A resolver's stator, 48 g, sits in a pocket at the rear of a servo motor. I need the piece that holds it down, stops it turning and lets its angle be trimmed by about 3° each way before the screws are tightened.

Take the shaft axis and the faced seat round the pocket as datum. Three M3 threads in that seat lie at radius 23.5, at 30°, 150° and 270°. The resolver's shoulder stands 0.4 mm above the seat, between a 33 mm neck and the 37 mm case. At 90° the neck has a notch 3.1 mm wide, open outward from radius 14.7. A socket on the shoulder at 0° reaches radius 18.3 and 4.2 mm to each side, and its plug runs on outward, 1.1 mm above the seat; keep clear of both.

The hold must survive vibration and warm-up without going slack. Stay within radius 30 and 3 mm above the seat. Inside that radius, keep clear of the screw ears of two sockets, which lie level with the seat, are 2 mm thick and reach in to radius 25.05 at 225° and 25.16 at 322°, and of an earth lug that reaches in to 28.5 at 168°. Annual quantity: 6,000.

The 0.4 mm step between seat and shoulder can serve as spring travel, so a flat ring does the work without a separate spring. I stamp it from hard 301 stainless strip, 0.8 mm thick, and tumble off the burrs.

The ring is 49 mm outside and 38 mm inside, which clears the socket. It passes under the plug with 0.3 mm to spare where it lies flat; its bend takes up most of that, so this gap is to be checked. Three tabs, 6 mm wide, reach in to a 33.6 mm circle. They miss the neck by 0.3 mm and cover about 1.7 mm of the shoulder. Each tab lies midway between two screws, where the ring is free to bend by 0.4 mm. I estimate about 37 N at each tab, still to be measured.

A 3 mm tongue at 90° enters the neck's notch, so the resolver turns with the ring. The screw slots let the ring move 1.2 mm each way at radius 23.5, which is 2.9°. Lugs 9 mm across give the slots enough metal outside the ring.

The ring's edge clears the nearer socket ear by 0.55 mm, and the 3.4 mm slots let it shift 0.2 mm on the M3 screws. An outside of 50 mm would leave only 0.05 mm, so the ring could foul the ear. The narrower ring takes less than a tenth off the force at the tabs, which the 37 N allows for.

The model, in build123d:

```python
"""Resolver clamp."""

import math
from build123d import *

CLAMP_T, CLAMP_D, CLAMP_BORE, CLAMP_SCREW_R, CLAMP_LUG, CLAMP_ANGLE = 0.8, 49, 38, 23.5, 9, 30  # the outside clears the nearer socket ear by 0.55
TAB_W = 6
TAB_BORE = 33.6
TONGUE_W, TONGUE_R, CLAMP_TRIM = 3, 15, 2.4  # the tongue keys the resolver, and the slots let the ring turn it 3 degrees each way to trim its zero
METRIC = {3: (0.5, 2.5, 3.4, 5.5, 2.5), 4: (0.7, 3.3, 4.5, 7, 3)}


def polar(r, degrees):
    return r * math.cos(math.radians(degrees)), r * math.sin(math.radians(degrees))


def ring_of(r, count, first=0):
    return [polar(r, first + 360 * k / count) for k in range(count)]


CLAMP_SCREWS = ring_of(CLAMP_SCREW_R, 3, CLAMP_ANGLE)


def clamp_outline():
    with BuildSketch() as outline:
        Circle(CLAMP_D / 2)
        with PolarLocations(CLAMP_SCREW_R, 3, CLAMP_ANGLE):
            Circle(CLAMP_LUG / 2)
        fillet([v for v in outline.vertices() if min((Vector(v) - Vector(p)).length for p in CLAMP_SCREWS) < CLAMP_LUG and Vector(v).length < CLAMP_D / 2 + 0.01], 3)
    return outline.sketch


def clamp_window():
    """The ring's bore, with a tab midway between each two screws and the tongue on the top one."""
    with BuildSketch() as window:
        Circle(CLAMP_BORE / 2)
        with PolarLocations(TAB_BORE / 2, 3, CLAMP_ANGLE + 60):
            Rectangle(TAB_W, TAB_W, align=(Align.MIN, Align.CENTER), mode=Mode.SUBTRACT)
        with Locations((0, TONGUE_R)):
            Rectangle(TONGUE_W, TAB_W, align=(Align.CENTER, Align.MIN), mode=Mode.SUBTRACT)
        fillet([v for v in window.vertices() if abs(v.Y) > 0.01], CLAMP_T / 2)
    return window.sketch


with BuildPart() as clamp:
    with BuildSketch():
        add(clamp_outline())
        add(clamp_window(), mode=Mode.SUBTRACT)
        with PolarLocations(CLAMP_SCREW_R, 3, CLAMP_ANGLE):
            SlotCenterToCenter(CLAMP_TRIM, METRIC[3][2], rotation=90, mode=Mode.SUBTRACT)
    extrude(amount=CLAMP_T)

result = clamp.part
```
